Half-litre liquid samples are poured into this vessel, which feeds a membrane filter below it. Heights are from the step in the foot ring on which its lower end stands.

1. Hold 500 ml with some freeboard. The inside is open to the air and sees no vacuum.
2. The foot ring's socket is a cone at 29° to the axis, 44.8 mm across at the step and 48.9 mm at its mouth, 3.7 mm up. The joint is permanent. The ring is bored to run on flush from the vessel's inside.
3. Clamp pads lie on the ring from 27 mm radius outward, up to 4.9 mm high.
4. A loose lid rests on the rim by a flat soft face, 101 to 106.3 mm across. Its guide, 106.3 mm in bore, must drop over the rim freely.
5. It is wiped with ethanol and steamed at 121 °C, and must drain fully.
6. Make 2,000 a year.

Only the weight of half a litre loads the wall, so 0.8 mm sheet is enough. 316 suits samples, ethanol and steam. Spinning needs only a mandrel, which fits 2,000 a year better than matched drawing tools, and it asks for a shape that opens steadily upward.

The foot carries on the socket's 29° cone and is welded there. The cone stays inside the clamp pads. It runs into a belly of 125 mm radius and then a straight top of 101 mm, with no ledge to hold liquid. That gives about 590 ml, so 500 ml stands about 12 mm below the rim.

The rim turns outward to 105.5 mm round a 2 mm bend. This stiffens the edge and gives the lid's soft face a smooth crown to lie on. It leaves 0.4 mm a side in the lid's guide. The spun bottom is cut out and the foot trimmed on a lathe.

The model, in OpenSCAD:

```openscad
// Bowl. The foot stands on the foot ring's step at z = 7, so z is 7 mm more than the brief's heights.

$fn = 180;

BOWL_D = 101;
BELLY_R = 125;
BELLY_Z = 90;
NECK_ANGLE = 29;
LID_Z = 111;
SHEET = 0.8;
SPIN_R = 2;
BOWL_FOOT = 7;
RIM_D = 105.5;
SEAL_T = 1.5;
BOWL_TOP = LID_Z - SEAL_T;

// Points of an arc about centre c, from angle a to angle b.
function arc(c, r, a, b, steps = 24) =
    [for (i = [0:steps]) let (w = a + (b - a) * i / steps) c + r * [cos(w), sin(w)]];

function reversed(points) = [for (i = [len(points) - 1:-1:0]) points[i]];

// Radius of the bowl's cone at z, t inside its outer face.
function neck_radius(z, t = 0) =
    BOWL_D / 2 - BELLY_R + (BELLY_R - t) / cos(NECK_ANGLE) - (BELLY_Z - z) * tan(NECK_ANGLE);

// One face of the bowl, t inside the outer one: foot, belly, rim.
function bowl_profile(t) = concat(
    [[neck_radius(BOWL_FOOT, t), BOWL_FOOT]],
    arc([BOWL_D / 2 - BELLY_R, BELLY_Z], BELLY_R - t, -NECK_ANGLE, 0),
    arc([BOWL_D / 2 + SPIN_R, BOWL_TOP - SHEET - SPIN_R], SPIN_R + t, 180, 90),
    [[RIM_D / 2, BOWL_TOP - SHEET + t]]
);

rotate_extrude()
    polygon(concat(bowl_profile(0), reversed(bowl_profile(SHEET))));
```
